A crawler track is tightened by pumping grease behind a piston. The cylinder for it lies inside the recoil spring and moves back with it in shocks.

Sizes forward from the fixed rear stop:
- The cylinder's rear end rests at 25 and meets the stop after 25 mm of recoil.
- A hollow tie rod brings the grease. It is 28 in diameter to 47, then M24 x 2 to 77, and needs a 27.5 x 2 O-ring and an M8 locking screw at 33.
- Piston: 49.94 in diameter. Its end works from 163 to 243.
- Seals: wiper 50 x 58 x 5, U-cup 50 x 58 x 8 with a 1.5 back-up ring, two guide strips 10 x 1.5.
- The spring's front seat pushes forward at 292; its bore is 66.2, stepped to 75.6, with a 0.6 chamfer at the inner edge of the step.
- Spring bore: 84.
- Spring force 38 to 55 kN; grease up to 280 bar.
- 200 a year.

Everything is round and on one axis, so this is a lathe part, in 42CrMo4, quenched and tempered: a wide barrel for the piston and a narrow neck for the rod.

The barrel has a 50.3 bore and is 66 outside, which fits the spring with 9 mm to spare. At 280 bar the hoop stress is 106 MPa. In the seal groove the wall falls to 4 mm and the stress rises to 218 MPa; that is the highest that the grease causes.

A 75 mm collar at the mouth catches the spring's seat. 55 kN on about 850 mm² is 65 MPa.

The collar's root is the weakest ring, and it decides the steel. The wiper's groove runs 1 mm past the collar's rear face and leaves 4 mm of wall there, and the seat presses 4.6 mm outside the middle of that wall. Tension is 71 MPa, and bending adds some 320 after the collar's own stiffness has taken a third of the moment. That makes about 390 MPa. C45 of this size yields at 370 at best and wouldn't hold; 42CrMo4, quenched and tempered, yields at 650 MPa, and the root takes 60% of that. The bar is bought in that state and then turned, so no hardening warps the bore.

From the mouth inward come wiper, guide strip, U-cup and second strip, so dirt meets the wiper first and the piston is guided on both sides of the seal. The bore ends at 163, the piston's inner limit.

The neck is 44 outside. It holds the rod's thread, the O-ring's groove and the radial M8 hole, and a 22 mm passage leads the grease forward.

The part in build123d (millimetres):

```python
"""Grease cylinder, of 42CrMo4 quenched and tempered for the collar's root. z runs backward along its axis, and the fixed rear stop lies at z = -36."""

from math import dist
from build123d import *

RECOIL = 25
SPRING_L = 315
SEAT_T = 7
SEAT_HUB = -36
TIE_D = 28
SPRING_Z = -SEAT_T - SPRING_L
BARREL_R, BARREL_BORE, BARREL_MOUTH, BARREL_FLOOR, BARREL_END, NECK_R = 33, 50.3, SPRING_Z - 12, -199, SEAT_HUB - RECOIL, 22
COLLAR_R, COLLAR_Z = 37.5, BARREL_MOUTH + 6
WIPER_GROOVE, CUP_GROOVE = (29, BARREL_MOUTH + 2, 5), (29, BARREL_MOUTH + 23, 10.5)
STRIP_GROOVES = [(26.5, BARREL_MOUTH + z, 10.2) for z in (10, 44)]
STUD = (24, 2, 30)
STUD_Z = BARREL_END - 22
STUD_CORE = (STUD[0] - STUD[1]) / 2
STUD_GLAND = (15.55, STUD_Z + 4, 2.5)
LOCK_SCREW = (8, 10)
LOCK_Z = BARREL_END - 8


def bore_groove(bore, r, z, width):
    """The corners of a groove in a bore, downward."""
    return [(bore / 2, z + width), (r, z + width), (r, z), (bore / 2, z)]


BARREL_GROOVES = [bore_groove(BARREL_BORE, *sizes) for sizes in (STRIP_GROOVES[1], CUP_GROOVE, STRIP_GROOVES[0], WIPER_GROOVE)]
CYLINDER = [(BARREL_BORE / 2, BARREL_MOUTH, 0.5), (COLLAR_R, BARREL_MOUTH, 0.5), (COLLAR_R, COLLAR_Z), (BARREL_R, COLLAR_Z), (BARREL_R, BARREL_FLOOR + 12),
            (NECK_R, BARREL_FLOOR + 22), (NECK_R, BARREL_END, 1), (TIE_D / 2, BARREL_END, 0.5), *bore_groove(TIE_D, *STUD_GLAND), (TIE_D / 2, STUD_Z),
            (STUD_CORE, STUD_Z), (STUD_CORE, BARREL_FLOOR), (BARREL_BORE / 2, BARREL_FLOOR), *(corner for corners in BARREL_GROOVES for corner in corners)]


def chamfered(profile):
    """The corners of a half section, with its chamfers worked in."""
    points = []
    for k, (r, z, *edge) in enumerate(profile):
        if not any(edge):
            points.append((r, z))
            continue
        for other in (profile[k - 1], profile[(k + 1) % len(profile)]):
            share = edge[0] / dist((r, z), other[:2])
            points.append((r + (other[0] - r) * share, z + (other[1] - z) * share))
    return points


def outline(points, plane=Plane.XY):
    with BuildSketch(plane) as sketch:
        with BuildLine():
            Polyline(points, close=True)
        make_face()
    return sketch.sketch


def half_section(profile):
    return outline(chamfered(profile), Plane.XZ)


with BuildPart() as cylinder:
    revolve(half_section(CYLINDER), Axis.Z)
    with Locations((0, 0, STUD_Z)):
        Hole(STUD[0] / 2, STUD[2] + 4)
    with BuildSketch(Plane.YZ):
        with Locations((0, LOCK_Z)):
            Circle(LOCK_SCREW[0] / 2)
    extrude(amount=NECK_R, mode=Mode.SUBTRACT)

result = cylinder.part
```
